- Purpose: a fixed point on the outside of a transformer tank, to which a cable or a tag can be tied by hand.
- It sits on the flat end wall, 7.94 mm steel plate, with its axis square to the wall.
- Two cable ties, each up to 6 mm wide, should fit on it side by side and must not slip off the free end.
- The edge of the rating plate's carrier is 43 mm to one side of the axis. The carrier stands 25 mm off the wall.
- Only light things are tied to it; it has no part in lifting or lashing the tank.
- Outdoors, in rain and sun. The wall can reach 90 °C.
- One to a transformer, 150 a year.

A tie needs a waist to lie in and a rim to stop it, so this is a small bobbin, turned in one piece from mild steel bar. Mild steel welds readily to the tank wall and is painted with it.

The pin is 25 mm long and 15.5 mm across at both ends. Between them the waist is 8.5 mm across and straight for 13 mm, which takes two 6 mm ties. The outer rim stands 3.5 mm proud of the waist all round and keeps them on.

The foot has the full 15.5 mm, so the weld runs round about 49 mm of edge, nearly twice what the bare waist would offer. Cones join the waist to both ends, 4 mm long at the foot and 2 mm at the head. The edges are tumbled before welding, so they don't cut a tie.

CAD program (FreeCAD, mm):

```python
"""Tie pin."""

import FreeCAD as App
import Part
from FreeCAD import Vector

TIE_PIN_D = 15.5
TIE_PIN_L = 25
TIE_PIN_WAIST = 8.5
TIE_PIN_RIM = 3
TIE_PIN_CONES = (4, 2)


def turned(profile):
    """A solid of revolution about z from (radius, z) corners."""
    points = [Vector(x, 0, z) for x, z in profile]
    face = Part.Face(Part.makePolygon(points + points[:1]))
    return face.revolve(Vector(0, 0, 0), Vector(0, 0, 1), 360)


r, waist, head, (low, high) = TIE_PIN_D / 2, TIE_PIN_WAIST / 2, TIE_PIN_L - TIE_PIN_RIM, TIE_PIN_CONES

result = turned([(0, 0), (r, 0), (r, TIE_PIN_RIM), (waist, TIE_PIN_RIM + low), (waist, head - high), (r, head), (r, TIE_PIN_L), (0, TIE_PIN_L)])
Part.show(result)
```
